A wheel hub joins a driven axle to a bought steel rim on a small farm robot; 240 are needed a year. All distances run outward from the axle's 30 mm shoulder. The shaft beyond it is 20 mm across and 25.5 mm long, with a 6 x 6 x 20 key centred at 13 mm whose top lies 12.5 mm from the axis. An M8 screw in the shaft's end holds a 39 mm retaining plate. The rim's flat is 2 mm thick, seats at 12 mm, and has a 40.3 mm centre hole and four holes for M8 on a 70 mm circle. It must come off over the plate. A fixed housing, 56 mm across, ends 2 mm inboard of the shoulder. Peak torque is 40 N m, wheel load up to 670 N, in damp litter with ammonia.

The hub has to pass 40 N m through a small key and let the wheel off without disturbing the axle. It is turned from aluminium 6061-T6. The keyway is broached right through, which a plain bore allows.

At a radius of 10 mm the torque puts 4,000 N on the key. On about 14 x 2.5 mm of flank that is 114 N/mm², well under the alloy's yield of about 276.

A 40 mm boss centres the rim, and the 39 mm plate passes through the same hole. The hub is 26 mm long, 0.5 mm more than the shaft, so the plate clamps it against the shoulder and does not bottom on the shaft. The flange is 90 mm across and 12 mm thick, which gives the M8 threads one and a half diameters and puts the rim's seat where it belongs. The bolts come from outside, so no nut has to be held behind the wheel.

CAD program (build123d, mm):

```python
"""Hub."""

from build123d import *

STANDING = (Align.CENTER, Align.CENTER, Align.MIN)
HUB_L = 26
HUB_BORE = 20
HUB_D = 40
HUB_FLANGE_D = 90
HUB_FLANGE_T = 12
WHEEL_PCD = 70
KEY_W = 6
KEY_TOP = 12.8


def ring(radius, count, first=0):
    return [Rot(0, 0, first + 360 * k / count) * Pos(radius, 0, 0) for k in range(count)]


wheel_holes = ring(WHEEL_PCD / 2, 4, 45)


def drill(places, d, depth, home=Location()):
    """Holes at the places, as deep to either side; home is where the piece stands."""
    with Locations(*(home.inverse() * p for p in places)):
        Cylinder(d / 2, 2 * depth, mode=Mode.SUBTRACT)


def turned(*points):
    """Half the section of a round piece, from (diameter, z) points."""
    with BuildSketch(Plane.XZ) as half:
        Polygon(*((d / 2, z) for d, z in points), align=None)
    return half.sketch


HUB_OUTSIDE = [(HUB_D - 2, HUB_L), (HUB_D, HUB_L - 1), (HUB_D, HUB_FLANGE_T), (HUB_FLANGE_D - 1, HUB_FLANGE_T), (HUB_FLANGE_D, HUB_FLANGE_T - 0.5), (HUB_FLANGE_D, 0)]

with BuildPart() as hub:
    revolve(turned(*HUB_OUTSIDE, (HUB_BORE + 1.2, 0), (HUB_BORE, 0.6), (HUB_BORE, HUB_L)), Axis.Z)
    with Locations((KEY_TOP / 2, 0, 0)):
        Box(KEY_TOP, KEY_W, HUB_L, align=STANDING, mode=Mode.SUBTRACT)
    drill(wheel_holes, 8, HUB_FLANGE_T + 1)  # M8

result = hub.part
```
